When a mower's nose is lifted, its caster must drop 4 mm under its own weight and so release a switch; this stem, one a year, carries the caster and makes that movement in rain and dust. From the lower end of its housing, it runs in two PTFE-lined bushes of 14 mm bore and 8 mm length, centred 4 and 28.5 mm up, in a pocket 32.5 mm deep. The caster's M8 stud enters 14 mm from below, a 4 mm cross pin sits 21 mm up and must stay put, and a snag can push with 130 N at the ground, 151 mm below the housing.

A stem that must fall freely after weeks in the wet should not rust, so it is turned from 303 stainless bar. Its diameter is 13.95 mm, which leaves 0.05 mm in the bushes. It is 32 mm long: 0.5 mm short of the pocket's end when up, and still 3.5 mm inside the upper bush after the 4 mm drop.

The M8 thread is 17 mm deep, so the 14 mm stud can't bottom. A 6.8 mm hole runs on to the top. The cross hole is reamed to 3.98 mm and grips the pin.

The snag bends the stem most at the lower bush: 130 N x 155 mm = 20 N m. On a 13.95 mm round with an 8 mm hole that is 20,150/238 = 85 MPa, well within the steel's yield. Small chamfers at both ends lead it into the bushes.

The part in CadQuery (millimetres):

```python
"""Caster slide."""

import cadquery as cq

STEM_CHAMFER = 0.3
SLIDE_D = 14
SLIDE_PLAY = 0.05
SLIDE_L = 32
SLIDE_THREAD = 17
SLIDE_DRILL = 6.8
PIN_D = 4
PIN_Z = 21
PIN_GRIP = 0.02


def turned(*outline):
    """Half section on the plane XZ from (radius, height) corners, to revolve about Z."""
    return cq.Workplane("XZ").polyline(outline).close()


r, c = (SLIDE_D - SLIDE_PLAY) / 2, STEM_CHAMFER
slide = turned(
    (4, 0),
    (r - c, 0),
    (r, c),
    (r, SLIDE_L - c),
    (r - c, SLIDE_L),
    (SLIDE_DRILL / 2, SLIDE_L),
    (SLIDE_DRILL / 2, SLIDE_THREAD),
    (4, SLIDE_THREAD),
).revolve(360, (0, 0, 0), (0, 1, 0))
pin = (
    cq.Workplane("XZ", origin=(0, 0, PIN_Z))
    .circle((PIN_D - PIN_GRIP) / 2)
    .extrude((SLIDE_D + 1) / 2, both=True)
)

result = slide.cut(pin)
```
